- Cools the power semiconductors of a 500 W lamp supply: allow 50 W, and keep it under 80 °C.
- Datum: middle of the device face, which lies 60 mm above a flat metal floor; y points to the fan.
- Three insulated modules, 25.4 x 38 mm, at (0, 23), (0, -23) and (31.5, -23), each with M4 screws 15.1 mm either side of its middle along y.
- M3 threads for a thermostat at (42, 40) and for board posts at (-42, -34) and (-42, 38).
- Floor: M4 threads at (±56, ±33), screwed from above.
- An 80 mm fan, 56 mm from the middle, draws 30 m³/h of air at up to 46 °C along y.
- Room: 65 mm to either side, 70 mm away from the fan.
- Screw tips may be longer than their threads.
- 200 a year.

Air flows along y, so the section can be constant along y: a 6063-T6 extrusion, sawn to 90 mm, drilled, tapped and anodised.

It is a bridge 100 mm wide. An 8 mm top spreads the heat and takes the threads; two 4 mm legs carry it, with feet 12 mm wide for the floor screws. Eight fins, 2.5 mm thick, hang down and stop 2 mm above the floor, which closes the channels so that air stays among them.

The fins stand at 10.5 mm pitch, with 8 mm gaps. An even number of fins puts gaps at x = 0, 31.5 and ±42, under every tapped hole. Drills and long screws come out in free air and never hit a fin.

Fins, legs and top give about 0.088 m². Shedding 50 W at 80 °C into 46 °C air needs 50 / (0.088 x 34) = 17 W/m²K, which is reasonable for moving air but remains to be tested.

The part in FreeCAD (millimetres):

```python
"""Heat sink. The origin lies on the floor, z up; the brief's datum is at (0, 0, 60)."""

import FreeCAD as App
import Part
from FreeCAD import Vector

CLEAR = {3: 3.4, 4: 4.5, 5: 5.5, 6: 6.6}


def corners(wide, high, at=(0, 0)):
    return [(at[0] + i * wide / 2, at[1] + j * high / 2) for i in (-1, 1) for j in (-1, 1)]


def shifted(points, *origins):
    return [(x + u, y + v) for x, y in origins for u, v in points]


SINK = (100, 90, 60)
SINK_BASE = 8
SINK_LEG = 4
SINK_FOOT = 12
FIN, FIN_PITCH, FIN_COUNT, FIN_GAP, SINK_R = 2.5, 10.5, 8, 2, 1
SINK_FEET = corners(SINK[0] + SINK_FOOT, 66)
TRANSISTOR_AT, DIODE_AT, BRIDGE_AT = MODULES = [(0, 23), (0, -23), (3 * FIN_PITCH, -23)]  # the screws come out between fins
THERMOSTAT_AT, POWER_POSTS = (4 * FIN_PITCH, 40), [(-4 * FIN_PITCH, y) for y in (-34, 38)]
MODULE_HOLES = [(0, -15.1), (0, 15.1)]
SINK_TAPS = {4: shifted(MODULE_HOLES, *MODULES), 3: [THERMOSTAT_AT, *POWER_POSTS]}

wide, deep, high = SINK
outer = wide / 2
inner = outer - SINK_LEG
foot = outer + SINK_FOOT
under = high - SINK_BASE

# Section in XZ: up the left leg, along the fins, down the right leg and back over the top
section = [(-foot, 0), (-inner, 0), (-inner, under)]
for i in range(FIN_COUNT):
    x = (i - (FIN_COUNT - 1) / 2) * FIN_PITCH
    section += [(x - FIN / 2, under), (x - FIN / 2, FIN_GAP), (x + FIN / 2, FIN_GAP), (x + FIN / 2, under)]
section += [(inner, under), (inner, 0), (foot, 0), (foot, SINK_LEG), (outer, SINK_LEG)]
section += [(outer, high), (-outer, high), (-outer, SINK_LEG), (-foot, SINK_LEG)]

outline = Part.makePolygon([Vector(x, -deep / 2, z) for x, z in section + section[:1]])
sink = Part.Face(outline).extrude(Vector(0, deep, 0))
sink = sink.makeFillet(SINK_R, [e for e in sink.Edges if e.BoundBox.YLength > deep / 2])

holes = [Part.makeCylinder(CLEAR[4] / 2, SINK_LEG, Vector(x, y, 0)) for x, y in SINK_FEET]
for m, points in SINK_TAPS.items():
    holes += [Part.makeCylinder(m / 2, SINK_BASE, Vector(x, y, under)) for x, y in points]

result = sink.cut(holes)
Part.show(result)
```
